The outermost arc plate at each end of a switch's arc chute also carries two spring latches. Distances run from the shaft axis along the plate, which leans 28° from upright, and sideways from its centre line. Insulating cheeks 1.5 mm thick stand 17.5 mm to each side, with slots 3.4 x 1.6 mm at 58 and 78 mm; they end where the plate would reach 95.9 mm. Live blades sweep past out to 61.2 mm, their backs 6.5 mm from centre. They close on a fixed live knife, 5 mm thick, which stands on the centre line and reaches out to 60.6 mm. A hand can touch the plate, so it must stay 8 mm from blades and knife. Each latch lies 14.1 mm off centre, held by a 2 mm rivet at 78 mm and steadied by a 3 mm hole at 87.5 mm. With twelve a switch, 240,000 are needed a year.

An arc is drawn into steel and split by it, so the plate is 1.2 mm DC01, barrel plated, from a progressive die.

The 8 mm sets the notch. Its sides stand 14.5 mm from centre, exactly 8 mm from the blades' backs, and its roof rises from 69 to 73 mm, nearly 10 mm beyond their tips. The knife, thinner and shorter, is further off. That leaves a leg 3 mm wide on each side, running down to 55 mm to carry the lower tab. Above the notch the plate is solid up to 95 mm, about level with the cheeks' ends.

Four tabs, 3 mm wide, pass through the cheeks. Their ends are spread to 5 mm, which locks the chute together without screws. Each latch gets a 2.1 mm rivet hole and a half-sheared peg, 2.8 mm across and 0.7 mm high. The peg stops the latch turning about its single rivet and costs no extra part.

The model, in build123d:

```python
"""Long splitter. It carries two latches, each on a rivet and a half-sheared peg."""

from build123d import *

CHUTE_W = 35
FIBRE_T = 1.5
SPLITTER_T = 1.2
TABS = (58, 78)
TAB_W = 3
HEAD_W = 5
HEAD_H = 0.5
INNER = {"notch": [(0, 67, 3), (9.5, 63.5, 4), (11, 52, 1)], "top": 85}
OUTER = {"notch": [(0, 73, 6), (14.5, 69, 6), (14.5, 55, 1)], "top": 95}  # it can be touched, so its notch keeps 8 from blades and knives
LATCH_X = 14.1
RIVET_AT = 78
RIVET_HOLE = 2.1
PEG_AT = 87.5
PEG_D = 2.8
PEG_H = 0.7
UP = (Align.CENTER, Align.CENTER, Align.MIN)


def both_sides(half):
    """Completes an outline that is symmetric about x = 0."""
    return half + [(-x, y, r) for x, y, r in reversed(half) if x]


def rounded(corners):
    """A sketch from corners (x, y, radius)."""
    with BuildSketch() as sketch:
        Polygon(*[c[:2] for c in corners], align=None)
        for x, y, r in corners:
            if r:
                fillet(sketch.vertices().sort_by_distance((x, y, 0))[0], r)
    return sketch.sketch


def tabs(places, width, length):
    """Corners of a row of tabs on the edge that meets a cheek."""
    x = CHUTE_W / 2
    return [(x + out, at + side * width / 2, 0) for at in places for out, side in ((0, -1), (length, -1), (length, 1), (0, 1))]


def splitter_outline(plate, staked=False):
    tab = FIBRE_T if staked else FIBRE_T + HEAD_H * HEAD_W / TAB_W
    return both_sides([*plate["notch"], (CHUTE_W / 2, *plate["notch"][-1][1:]), *tabs(TABS, TAB_W, tab), (CHUTE_W / 2, plate["top"], 1)])


def make_splitter_plate(staked=True, kind=INNER):
    with BuildPart() as plate:
        with BuildSketch():
            add(rounded(splitter_outline(kind, staked)))
            if staked:  # the tabs' ends are spread over the cheeks
                with Locations(*[(s * (CHUTE_W / 2 + FIBRE_T + HEAD_H / 2), r) for s in (1, -1) for r in TABS]):
                    Rectangle(HEAD_H, HEAD_W)
        extrude(amount=SPLITTER_T / 2, both=True)
    return plate.part


staked = True

with BuildPart() as plate:
    add(make_splitter_plate(staked, OUTER))
    with GridLocations(2 * LATCH_X, 0, 2, 1):
        with Locations((0, RIVET_AT)):
            Hole(RIVET_HOLE / 2)
        with Locations((0, PEG_AT, SPLITTER_T / 2)):
            Cylinder(PEG_D / 2, PEG_H, align=UP)
        with Locations((0, PEG_AT, -SPLITTER_T / 2)):
            Cylinder(PEG_D / 2, PEG_H, align=UP, mode=Mode.SUBTRACT)

result = plate.part
```
